- We need the lid for a channel in which two flat plastic strips slide up and down, driving a toy's arm. It keeps the strips together and the outer one on its crank.
- Datum: the channel's centreline at its lower end; depth from the tops of the rails.
- Rails: two, 52.5 mm long, 1.2 mm thick and up to 14 mm tall, with outer faces 12 mm apart at the top. Being tall and thin, they can spread.
- The outer strip's face lies 0.2 mm below the rail tops.
- Screw bosses, flush with the rail tops: seen from outside, 8 mm to the right at height 28, and 8 mm to the left at height 45, for 2.2 mm tapping screws.
- Two other screws have their heads beside the rails, 8.2 mm to each side at height 14.5. The heads are 4.2 mm across, and their tops lie 3.4 mm below the rail tops.
- Load: the spring between the strips pushes off centre, a couple of 13.4 N × 4.4 mm = 59 N mm.
- Leads pass close by. 120,000 a year.

The load is small: 59 N mm over 52.5 mm of channel is about 1 N at each end. A flat ABS moulding 1.6 mm thick is enough, and it covers the full length of the rails so that the strips cannot tip out.

It rests on the rail tops, which leaves the outer strip its 0.2 mm of play. The plate is 14.8 mm wide, with a round ear at each screw. The two ears stand on opposite sides at different heights and hold both edges with only two screws.

The rails need help against spreading. A flange runs down outside each one, 1.1 mm thick and 2.8 mm deep, with under 0.2 mm of gap. It passes 0.6 mm above the screw head beside its rail. Each flange starts near the lower end and stops just short of its screw boss, so one is 24 mm long and the other 41 mm. All of it draws in one direction, so the mould needs no slides.

The part in CadQuery (millimetres):

```python
"""Link guide. The channel's lid: it keeps both strips together, and the outer one on its crank. Its flanges lie outside the rails.

Drawn with y up the channel and z outward. The origin is on the centreline: the channel's lower end is at y = 45, and the rail tops are at z = 46.6."""

import math
import cadquery as cq

DRAFT = 1.0  # bosses, ribs and deep pockets
SMALL_D = 2.2
BOSS_D = 5.4
LOOSE = 0.2
LINK_X = 44
LINK_T = 2.4
LINK_W = 9
RAIL_T, RAIL_FOOT, RAIL_TOP, RAIL_X, GUIDE_T = 1.2, 45, 97.5, LINK_X + LINK_T + LOOSE, 1.6
GUIDE_SCREWS = [(8, 73), (-8, 90)]


def bar(w, h, z0, z1, draft=DRAFT):
    """A rib along z that is w x h at z0 and widens by draft toward z1."""
    more = 2 * abs(z1 - z0) * math.tan(math.radians(draft))
    return (
        cq.Workplane("XY", origin=(0, 0, z0))
        .rect(w, h)
        .workplane(offset=z1 - z0)
        .rect(w + more, h + more)
        .loft(ruled=True)
    )


half = LINK_W / 2 + 2 * LOOSE + RAIL_T
screws = cq.Workplane("XY", origin=(0, 0, RAIL_X)).pushPoints(GUIDE_SCREWS)
guide = (
    cq.Workplane("XY", origin=(0, (RAIL_FOOT + RAIL_TOP) / 2, RAIL_X))
    .rect(2 * half + 2.6, RAIL_TOP - RAIL_FOOT)
    .extrude(GUIDE_T)
    .edges("|Z")
    .fillet(1)
    .union(screws.circle(BOSS_D / 2).extrude(GUIDE_T))
    .cut(screws.circle(SMALL_D / 2 + 0.1).extrude(GUIDE_T))
)
for x, y in GUIDE_SCREWS:
    start, end = RAIL_FOOT + 1.2, y - BOSS_D / 2 - 0.3
    rib = bar(1.1, end - start, RAIL_X - 2.8, RAIL_X + 0.5)
    guide = guide.union(rib.translate((math.copysign(half + 0.65, x), (start + end) / 2, 0)))

result = guide
```
